A spring-applied motor brake is released by a 24 V coil of 1350 turns of 0.212 mm enamelled wire, and this bobbin carries that coil inside an iron magnet body. The room is a ring-shaped groove, 25 mm inside, 38 mm outside and 19 mm deep from the pole face at z = 0, and nothing may stand above that face. A slot 4 mm wide and as deep as the groove lets the coil's leads out through the magnet body's rim, and the bobbin is glued in. The coil reaches about 120 °C, and 40,000 are needed a year.

Every tenth of a millimetre of plastic takes room from copper, so the walls are as thin as this length moulds well: a tube of 0.8 to 1.0 mm and cheeks of 0.9 mm at the rim. Glass-filled PBT withstands the coil's 120 °C.

The bobbin is 18.4 mm long, with a 25.2 mm bore and 37.6 mm cheeks. Standing on the groove's floor, it stays 0.6 mm below the pole face. The winding room is 5.2 mm deep and about 16.4 mm long. The bare copper needs 1350 × 0.0353 = 48 mm² of its 85 mm².

Where cheek meets tube, radii of 0.5 mm on the winding's side and 1.5 mm in the bore keep the wall even round the corner. Two slides form the winding room, and the bore tapers for its core. A flat 0.4 mm deep on the cheeks leaves 0.6 mm to the iron for the gate's vestige.

The model, in build123d:

```python
"""Bobbin. Its gate lies on a flat of the cheeks, so that the vestige clears the magnet body.

Here z = 0 is the end toward the pole face, 0.6 mm below that face, and z runs toward the groove's floor.
"""

from build123d import *

COIL_ROOM = (25, 38)
BOBBIN_L, BOBBIN_WALL, BOBBIN_PLAY = 18.4, 0.9, 0.2
BOBBIN_ROOT_R, BOBBIN_MOUTH_R = 0.5, 1.5  # where the cheeks meet the tube: on the winding's side, and in the bore
BOBBIN_FLAT = 0.4  # with the play, deeper than the gate's vestige is high
FOOT = (Align.CENTER, Align.CENTER, Align.MIN)


def section(points):
    """Half a section through the axis, from (radius, z) or (radius, z, corner radius)."""
    with BuildSketch() as outline:
        Polygon(*[p[:2] for p in points], align=None)
        for r, z, radius in (p for p in points if len(p) == 3):
            fillet(outline.vertices().sort_by_distance((r, z, 0))[0], radius)
    return Plane.XZ * outline.sketch


BOBBIN_BORE, BOBBIN_D = COIL_ROOM[0] + BOBBIN_PLAY, COIL_ROOM[1] - 2 * BOBBIN_PLAY
BOBBIN_CORE_R = BOBBIN_BORE / 2 + BOBBIN_WALL + 0.1
WINDING = [(BOBBIN_CORE_R, BOBBIN_WALL + 0.2, BOBBIN_ROOT_R), (BOBBIN_D / 2, BOBBIN_WALL), (BOBBIN_D / 2, BOBBIN_L - BOBBIN_WALL),
           (BOBBIN_CORE_R, BOBBIN_L - BOBBIN_WALL - 0.2, BOBBIN_ROOT_R)]

with BuildPart() as bobbin:
    revolve(section([(BOBBIN_BORE / 2, 0, BOBBIN_MOUTH_R), (BOBBIN_D / 2, 0), WINDING[1], WINDING[0], WINDING[3], WINDING[2], (BOBBIN_D / 2, BOBBIN_L),
                     (BOBBIN_BORE / 2 + 0.18, BOBBIN_L, BOBBIN_MOUTH_R)]), Axis.Z)
    with Locations((0, -BOBBIN_D / 2, 0)):
        Box(BOBBIN_D, 2 * BOBBIN_FLAT, BOBBIN_L, align=FOOT, mode=Mode.SUBTRACT)

result = bobbin.part
```
